This cover closes the underside of a palm-sized servo and holds its circuit board in place. Millimetres; x from the case centre, z from the table.

- The case above ends at z 4.8, 40.1 × 19.4 outside. Its room is 17.5 wide, from x −19.1 to a round end of radius 8.75 about x 10.3, cut back round the two screws at the −x end.
- Four 2 mm screws at x ±18, y ±7.6 come from below. Their heads are 3.4 across and 1.7 high, and the servo stands on them.
- The board's underside is at z 8.2, its edges at y ±8.4 from x −15.5 to 1.4. Past the screws it narrows to y ±5.1 and runs on to x −18.8. It must not drop away from the ledges above it.
- The motor, on x 10.3, is 17 mm across down to z 6.2. It has a 15 mm end cap at z 4.7, a 5 mm bearing boss in the middle of the cap down to z 3.5, and solder tags down to z 2.7.
- A rubber lead grommet leaves at −x, centred on z 3.6, with a neck 5.2 wide and 2.7 high.

Dry use, −10 to 50 °C. We need 100,000 a year.

The cover is clamped under four screw heads and has to stay flat, so I mould it in glass-filled PBT with a 1.1 mm floor. The body runs from z 1.0 to 4.8. Corner recesses 0.7 mm deep let the heads seat at z 1.7 and end at z 0.

A lip 0.85 mm thick and 1 mm high follows the case's room with 0.1 mm play, which locates the cover sideways.

Four slim posts rise to z 8.0, 0.2 mm under the board, and trap it without bending it. A rib ends 0.2 mm below the motor's cap, so the motor cannot drop if its fixing lets go. The tags keep 0.6 mm above the floor.

The grommet's notch is 5.2 mm wide, and its floor is 2.4 mm below the seam. Closing the case therefore squeezes the 2.7 mm neck by 0.3 mm. The notch is open at the top, so it needs no slide in the mould.

CAD program (FreeCAD, mm):

```python
"""Bottom cover."""

import FreeCAD as App
import Part
from FreeCAD import Vector
from math import radians, sqrt, tan

LENGTH = 40.7
WIDTH = 20
CORNER_R = 0.9
BASE_Z = 1
LOW_SEAM_Z = 4.8
SEAM_Z = 26.1
CASE_DRAFT = 0.8
BASE_DRAFT = 3
CORE_DRAFT = 0.6
FLOOR = 1.1
LIP, LIP_H, LIP_PLAY = 0.85, 1, 0.1
SCREW_X = 18
SCREW_Y = 7.6
HEAD_RECESS = 0.7
HEAD_RECESS_R = 2.4
SCREW_HOLE = 2.3
COLUMN_R = 2
# Module, pinion teeth, wheel teeth, wheel shift
STAGE_1 = (0.3, 10, 52, -0.4)
STAGE_4 = (0.5, 11, 33, -0.2)
PINION_SHIFT = 0.4


def centres(stage):
    module, pinion, wheel, shift = stage
    return module * ((pinion + wheel) / 2 + PINION_SHIFT + shift)


OUTPUT_X = -10.1
CENTRE_X = OUTPUT_X + centres(STAGE_4)
MOTOR_X = CENTRE_X + centres(STAGE_1)
MOTOR_L = 16.5
MOTOR_Z = 22.7
MOTOR_CAP_H = 1.5
MOTOR_END_Z = MOTOR_Z - MOTOR_L - MOTOR_CAP_H
POCKET_HALF = 8.75
POCKET_END = -19.1
BOARD_Z = 8.2
BOARD_PLAY = 0.2
BOARD_HALF = 8.4
LEDGE_XS = (-13.5, -1)
LEDGE_T = 0.9
LEDGE_Y = 7.6
LEAD_Z = 3.6
NOTCH_H = 2.4
RELIEF_X = -20.2
NECK = (2, 5.2, 2.7)
SCREWS = [(i * SCREW_X, j * SCREW_Y) for i in (-1, 1) for j in (-1, 1)]
CASE_INSET = (SEAM_Z - LOW_SEAM_Z) * tan(radians(CASE_DRAFT))


def outline(pieces, z):
    """A wire at z; two points make a line, three points an arc."""
    edges = []
    for piece in pieces:
        points = [Vector(x, y, z) for x, y in piece]
        if len(points) == 3:
            edges.append(Part.Arc(*points).toShape())
        else:
            edges.append(Part.LineSegment(*points).toShape())
    return Part.Wire(edges)


def rounded_rectangle(x, y, length, width, r, z):
    x0, x1 = x - length / 2, x + length / 2
    y0, y1 = y - width / 2, y + width / 2
    k = r * (1 - sqrt(0.5))
    return outline([
        ((x0 + r, y0), (x1 - r, y0)),
        ((x1 - r, y0), (x1 - k, y0 + k), (x1, y0 + r)),
        ((x1, y0 + r), (x1, y1 - r)),
        ((x1, y1 - r), (x1 - k, y1 - k), (x1 - r, y1)),
        ((x1 - r, y1), (x0 + r, y1)),
        ((x0 + r, y1), (x0 + k, y1 - k), (x0, y1 - r)),
        ((x0, y1 - r), (x0, y0 + r)),
        ((x0, y0 + r), (x0 + k, y0 + k), (x0 + r, y0)),
    ], z)


def drafted(plan, inset, z0, z1, angle):
    """A plan at z0, extended to z1 with walls that lean in by the angle."""
    lean = abs(z1 - z0) * tan(radians(angle))
    return Part.makeLoft([plan(inset, z0), plan(inset + lean, z1)], True, True)


def case_plan(inset, z):
    return rounded_rectangle(0, 0, LENGTH - 2 * inset, WIDTH - 2 * inset, CORNER_R - inset, z)


def motor_room(inset, z):
    """Plan of the room in the middle case: round at the motor, with two screw columns at the cable end."""
    y, x, r = POCKET_HALF - inset, POCKET_END + inset, COLUMN_R + 0.1 + inset
    cx, cy = -SCREW_X + r, SCREW_Y - r
    q = r - 1.1
    k = q * (1 - sqrt(0.5))
    return outline([
        ((MOTOR_X, -y), (MOTOR_X + y, 0), (MOTOR_X, y)),
        ((MOTOR_X, y), (cx, y)),
        ((cx, y), (cx, cy + q)),
        ((cx, cy + q), (cx - k, cy + k), (cx - q, cy)),
        ((cx - q, cy), (x, cy)),
        ((x, cy), (x, -cy)),
        ((x, -cy), (cx - q, -cy)),
        ((cx - q, -cy), (cx - k, -cy - k), (cx, -cy - q)),
        ((cx, -cy - q), (cx, -y)),
        ((cx, -y), (MOTOR_X, -y)),
    ], z)


def rib(x0, x1, y0, y1, z0, z1):
    """A rib of that plan at its free end z1, widening toward its root z0."""
    x0, x1 = sorted((x0, x1))
    y0, y1 = sorted((y0, y1))
    grow = abs(z1 - z0) * tan(radians(CORE_DRAFT))

    def plan(inset, z):
        a, b, c, d = x0 + inset, x1 - inset, y0 + inset, y1 - inset
        return Part.makePolygon([Vector(a, c, z), Vector(b, c, z), Vector(b, d, z), Vector(a, d, z), Vector(a, c, z)])

    return drafted(plan, -grow, z0, z1, CORE_DRAFT)


def head_recess(x, y):
    x += 3 if x > 0 else -3
    y += 3 if y > 0 else -3

    def plan(inset, z):
        r = HEAD_RECESS_R - inset
        return rounded_rectangle(x, y, 6 + 2 * r, 6 + 2 * r, r, z)

    return drafted(plan, 0, BASE_Z, BASE_Z + HEAD_RECESS, BASE_DRAFT)


def edges_at(shape, z):
    """The edges that lie level at z."""
    return [e for e in shape.Edges if all(abs(v.Z - z) < 1e-4 for v in e.Vertexes) and abs(e.CenterOfMass.z - z) < 1e-4]


def make_bottom_cover():
    floor_z = BASE_Z + FLOOR
    cover = drafted(case_plan, CASE_INSET, LOW_SEAM_Z, BASE_Z, BASE_DRAFT)
    cover = cover.makeFillet(0.4, edges_at(cover, BASE_Z))
    cover = cover.makeChamfer(0.1, edges_at(cover, LOW_SEAM_Z))
    # Corner recesses for the screw heads
    cover = cover.cut([head_recess(x, y) for x, y in SCREWS])
    # Lip, room, board posts and motor stop
    lip = Part.Face(motor_room(LIP_PLAY, LOW_SEAM_Z)).extrude(Vector(0, 0, LIP_H))
    cover = cover.fuse(lip).removeSplitter()
    cover = cover.makeChamfer(0.15, edges_at(cover, LOW_SEAM_Z + LIP_H))
    cover = cover.cut(drafted(motor_room, LIP_PLAY + LIP, LOW_SEAM_Z + LIP_H, floor_z, CORE_DRAFT))
    ribs = []
    for side in (1, -1):
        for x in LEDGE_XS:
            ribs.append(rib(x - LEDGE_T / 2, x + LEDGE_T / 2, side * (LEDGE_Y - 0.1), side * (BOARD_HALF + 0.05), floor_z, BOARD_Z - BOARD_PLAY))
    ribs.append(rib(MOTOR_X + 4, MOTOR_X + POCKET_HALF - 0.5, -0.45, 0.45, floor_z, MOTOR_END_Z - 0.2))
    cover = cover.multiFuse(ribs).removeSplitter()
    notch = Part.makeBox(NECK[0] + 2, NECK[1], 2 * NOTCH_H, Vector(RELIEF_X - 1, -NECK[1] / 2, LEAD_Z - NOTCH_H / 2))
    holes = [Part.makeCylinder(SCREW_HOLE / 2, LOW_SEAM_Z - BASE_Z, Vector(x, y, BASE_Z)) for x, y in SCREWS]
    return cover.cut([notch] + holes).removeSplitter()


result = make_bottom_cover()
Part.show(result)
```
